Operators load this tester by hand beside a running belt. We need the left half of the belt's cover, removable while the carriage stands at the right.

Datum: the beam's front face, at the middle of the axis; x right, y down, z outward. Left and right are as seen from behind the beam, so the operator in front has them the other way round.
- Beam: M3 threads at x -240 and -20, y ±46.
- Column face at x -290. The right half starts at x 0.5.
- Inside: belt, clamp, pulley, sensor and leads, within y ±36.5 and z 26.
- The belt's clamp reaches the carriage by a neck 2 mm thick and 40 long, centred at y 11.4. The neck's middle travels to x -206.
- The carriage passes at up to 200 mm/s. Its underside is relieved to z 31 within y ±40. Its guide blocks start at y ±53, 3.3 mm above the beam.

No fingertip may enter (ISO 13857: slots up to 4 mm). 60 a year.

A folded hat section closes the belt in with one sheet and four screws. It is 1.21 mm DC01, laser-cut, folded and powder coated; sixty a year do not call for a press tool.

The hat is 76 wide and 29 high. Inside, that leaves 1.8 mm over the clamp. Outside, the carriage clears the top and sides by 2 mm. The feet span 102, so the guide blocks pass 2 mm from their edges.

The neck needs a slot, and the finger rule caps it at 4 mm. The 2 mm neck then has 1 mm on each side. The slot's straight part runs to x -230, while the neck's end reaches -226, so it stays clear even at the end stop.

The cover ends 2 mm from the column and 1 mm from the other half. Neither gap admits a finger.

CAD program (CadQuery, mm):

```python
"""Left belt cover."""

import math
import cadquery as cq

THIN = 1.21
EDGE_BREAK = 0.25  # milled edges are chamfered, and the cut edges of large panels brushed
OVERTRAVEL = 6
X_TRAVEL = 400
BELT_PITCH = 3
BELT_BACK = 1.2
PITCH_LINE = 0.38
PULLEY_TEETH = 20
CLAMP_L = 40
CLAMP_Y = round(PULLEY_TEETH * BELT_PITCH / (2 * math.pi) - PITCH_LINE, 2) + BELT_BACK
NECK_W = 2
NECK_Y = CLAMP_Y + NECK_W / 2
BELT_COVER, BELT_COVER_H, BELT_COVER_FEET = (576, 76), 29, 102
BELT_COVER_SLOT = 4  # ISO 13857 table 4: no fingertip enters
BELT_COVER_SCREWS = [(x, y) for x in (-240, -20, 20, 240) for y in (-46, 46)]


def hat(width, height, feet, t, start, length):
    """A hat of sheet t thick along X, with square bends of inside radius t."""
    w = width / 2
    return (
        cq.Workplane("YZ", origin=(start, 0, 0))
        .moveTo(feet / 2, 0)
        .lineTo(w + t, 0)
        .tangentArcPoint((-2 * t, 2 * t))
        .lineTo(w - t, height - 2 * t)
        .tangentArcPoint((-t, t))
        .lineTo(0, height - t)
        .lineTo(0, height)
        .lineTo(w - 2 * t, height)
        .tangentArcPoint((2 * t, -2 * t))
        .lineTo(w, 2 * t)
        .tangentArcPoint((t, -t))
        .lineTo(feet / 2, t)
        .close()
        .extrude(length)
        .mirror("XZ", union=True)
    )


cover = hat(BELT_COVER[1], BELT_COVER_H, BELT_COVER_FEET, THIN, -BELT_COVER[0] / 2, BELT_COVER[0] / 2 - 0.5)

way_l = X_TRAVEL + 2 * OVERTRAVEL + CLAMP_L + 8
way = (
    cq.Workplane("XY", origin=(0, NECK_Y, BELT_COVER_H - THIN))
    .slot2D(way_l + BELT_COVER_SLOT, BELT_COVER_SLOT)
    .extrude(THIN)
)
cover = cover.cut(way)

# Cut edges of the outline and of the slot
slot_edges = cover.edges(
    cq.selectors.BoxSelector(
        (-way_l / 2 - BELT_COVER_SLOT, NECK_Y - BELT_COVER_SLOT / 2 - 0.1, BELT_COVER_H - THIN - 0.1),
        (0, NECK_Y + BELT_COVER_SLOT / 2 + 0.1, BELT_COVER_H + 0.1),
    )
)
cover = (
    cover.faces("<X or >X or <Y or >Y")
    .edges()
    .add(slot_edges)
    .filter(lambda e: abs(e.Length() - THIN) > 0.001)
    .chamfer(EDGE_BREAK)
)

screws = cq.Workplane("XY").pushPoints(BELT_COVER_SCREWS).circle(3.8 / 2).extrude(THIN)
result = cover.cut(screws)
```
